- Top cover of a delivery robot, over its computers. 200 a year, wiped daily.
- Datum: robot's middle, drive axle, floor.
- Body: front bow of 800 radius at y -380, half-width 305 at the top of the side covers' bevels, rear at y 380.
- Front pillars end at z 884. Doors below reach x ±245, z 925. Behind y -205, the rear cover and the bevels on the side covers end at z 1004; the bevels' front ends rise to it at 45° from z 970.
- Supports at z 1077: a steel tower in the middle, posts at (±200, 321).
- The display's neck is screwed to the tower through the hood: 10 mm steel sleeves, 3 long, at (±62, -50) and (±62, 6), cable at (0, -22), 30 wide. 200 N on the display must not load the hood.
- Two 22 mm stop buttons at (±145, 90).
- Front, at z 1007: a camera bezel 246 × 54, and readers at x ±186 needing 46 × 36. A 2 mm polycarbonate fascia, taped on the hood's front from z 955 up, carries them and covers the gaps round them.

One piece without joints on top keeps disinfectant away from the computers, once its seven holes are closed. The stop buttons' own gaskets close two. The neck's foot lies over the other five, but laid dry it would let liquid creep under it and down its screws. It is set in a bead of neutral-curing silicone sealant, which spares the zinc on the steel below, with a dab under each screw's head. The cable's hole goes on up through the foot, where its grommet leaves 24 mm open round a 5 mm cable: the neck's designer is asked for a split rubber bung to fill it, for a 24 mm hole and a 5 mm cable.

The hood is formed from ABS in a hollow tool, so the show face takes the tool's shape. The wall is drawn 3 mm thick, but a sheet thins as it stretches: from a level rim at z 885, an opening of 0.45 m² becomes about 0.9 m² of roof and walls. For 3 mm on average the sheet must be 6 mm thick, and a plug must push it in to keep the wall even.

The side and rear walls lean in by about 1° up to z 1012 and by more than 12° above, and the front by about 8° from z 950 up, so the hood leaves the tool. The top is at 1080 and falls toward the front on a 1 m radius; its edge is rounded to 16 mm.

The lower edge is trimmed to its neighbours: 885 on the pillars, 929 over the doors and 1005 along the sides and rear.

The neck's holes are 10.5 mm, so the steel sleeves pass freely and the clamping force goes straight to the tower, as long as the wall is thinner than the sleeves are long. The sleeves are 3 mm long, so in a wall left at 3 mm any thicker spot would be clamped. Over the tower, whose top is 166 × 100 mm, a field of 176 × 110 mm is therefore milled from inside to 2.8 mm, measured from the show face. The sleeves then stand 0.2 mm longer than the wall is thick, and the sealant takes up that play. The front openings, 252 × 58 and 54 × 42 mm, are larger than what passes through them. They are routed after forming, because the sheet must be unbroken while it is formed.

CAD program (build123d, mm):

```python
"""Hood."""

import math
from functools import cache
from build123d import *

BOTH = (1, -1)  # right, left
FRONT, SIDE, TOP = -380, 302, 1080
NOSE_R, CORNER_R, FLANK, PILLAR_Y = 800, 45, 7, -205
REAR = 380
WALL = 3
HOOD_Z, EAVE_Z, EAVE_H, HOOD_SIDE = 885, 1005, 35, 308
HOOD_ROWS = [(860, -0.5, 0, 45), (950, 1.2, 0, 45), (1012, 2.4, 8, 100), (1100, 22, 1.5, 140)]  # z, inset, set-back of the nose, front corner radius
BROW_R, BROW_RUN, HOOD_EDGE_R = 1000, 275, 16
SENSOR_Z = 1007
WINDOW = (236, 46)
READER_X = 186
READER_HOLE = (46, 36)
DOOR_X = 245
DOOR_Z = (280, 925)
NOTCH, NOTCH_R = (DOOR_X + 9.5, DOOR_Z[1] + 4), 20
HEAD_BORE = 30
NECK_SCREWS = [(a * 62, y) for y in (-50, 6) for a in BOTH]
NECK_BORE_Y = -22
NECK_SLEEVE_D = 10
SEAT, SEAT_WALL = (176, 110), 2.8  # milled inside, 5 past the tower's top all round; thinner than the neck's sleeves are long
PANEL_HOLE = 22.5
STOP_AT = (145, 90)


def tan(a):
    return math.tan(math.radians(a))


def cos(a):
    return math.cos(math.radians(a))


def facing(y):
    """The plane across the robot at y, seen from the front: x to the right, z up."""
    return Plane.XZ.offset(-y)


def bore(places, d, depth):
    """Round cutters that go depth into the work at each place."""
    return [place * Solid.make_cylinder(d / 2, depth, Plane((0, 0, -depth))) for place in places]


UP = (0, 0, 1)
FORE = (0, -1, 0)


def nose_y(x, inset=0):
    return FRONT + NOSE_R - math.sqrt((NOSE_R - inset) ** 2 - x * x)


def flank_x(y, inset=0):
    return SIDE + (y - PILLAR_Y) * tan(FLANK) - inset / cos(FLANK)


def nose_corner(inset, back=0):
    y = FRONT
    for _ in range(12):
        y = nose_y(flank_x(y, inset), inset) + back
    return flank_x(y, inset), y


def hood_plan(inset, back, corner):
    x, y = nose_corner(inset, back)
    side, end = HOOD_SIDE - inset, REAR + WALL - inset
    knee = PILLAR_Y + (side - flank_x(PILLAR_Y, inset)) / tan(FLANK)
    with BuildSketch() as s:
        with BuildLine():
            ThreePointArc((-x, y), (0, FRONT + inset + back), (x, y))
            Polyline((x, y), (side, knee), (side, end), (-side, end), (-side, knee), (-x, y))
        make_face()
        fillet(s.vertices().filter_by_position(Axis.Y, knee - 1, knee + 1), 600 - inset)
        fillet(s.vertices().group_by(Axis.Y)[-1], CORNER_R - inset)
        fillet(s.vertices().group_by(Axis.Y)[0], corner - inset)
    return s.sketch


@cache
def hood_body(o):
    """The hood as a solid, o inside its show face. The brow falls toward the bowed front."""
    crown, run = NOSE_R - BROW_RUN, 340
    low = TOP - BROW_R + math.sqrt((BROW_R - o) ** 2 - run ** 2)
    with BuildPart() as p:
        loft([Pos(0, 0, z) * hood_plan(inset + o, back, r) for z, inset, back, r in HOOD_ROWS], ruled=True)
        with BuildSketch(Plane.YZ.shift_origin((0, FRONT + NOSE_R, 0))):
            with BuildLine():
                Polyline((-crown, TOP - o), (0, TOP - o), (0, 800), (-crown - run, 800), (-crown - run, low))
                RadiusArc((-crown - run, low), (-crown, TOP - o), BROW_R - o)
            make_face()
        revolve(axis=Axis((0, FRONT + NOSE_R, 0), UP), mode=Mode.INTERSECT)
        roof = [e for f in p.faces() if f.normal_at().Z > 0.9 for e in f.edges()]
        fillet([e for e in roof if sum(e.is_same(other) for other in roof) == 1], HOOD_EDGE_R - o)
    return p.part


STOP_HOLES = [(s * STOP_AT[0], STOP_AT[1]) for s in BOTH]


def hood_windows():
    """For the camera and the two readers, and the notch over the doors."""
    with BuildSketch() as s:
        with Locations((0, SENSOR_Z)):
            RectangleRounded(WINDOW[0] + 16, WINDOW[1] + 12, 12)
        with Locations([(a * READER_X, SENSOR_Z) for a in BOTH]):
            RectangleRounded(READER_HOLE[0] + 8, READER_HOLE[1] + 6, 6)
        with Locations((0, NOTCH[1])):
            RectangleRounded(2 * NOTCH[0], 100, NOTCH_R, align=(Align.CENTER, Align.MAX))
    return s.sketch


with BuildPart() as p:
    add(hood_body(0))
    add(hood_body(WALL), mode=Mode.SUBTRACT)
    split(bisect_by=Plane.XY.offset(HOOD_Z))
    with BuildSketch(Plane.YZ):
        Polygon((PILLAR_Y, 800), (REAR + 20, 800), (REAR + 20, EAVE_Z), (PILLAR_Y + EAVE_H, EAVE_Z), (PILLAR_Y, EAVE_Z - EAVE_H), align=None)
    extrude(amount=400, both=True, mode=Mode.SUBTRACT)
    extrude(facing(-300) * hood_windows(), 100, dir=FORE, mode=Mode.SUBTRACT)
    with BuildSketch(Plane.XY.offset(TOP - SEAT_WALL)):
        with Locations((0, NECK_BORE_Y)):
            RectangleRounded(*SEAT, 5)
    extrude(amount=-10, mode=Mode.SUBTRACT)
    for points, d in ((NECK_SCREWS, NECK_SLEEVE_D + 0.5), ([(0, NECK_BORE_Y)], HEAD_BORE), (STOP_HOLES, PANEL_HOLE)):
        add(bore([Pos(x, y, TOP + 1) for x, y in points], d, 10), mode=Mode.SUBTRACT)

result = p.part
```
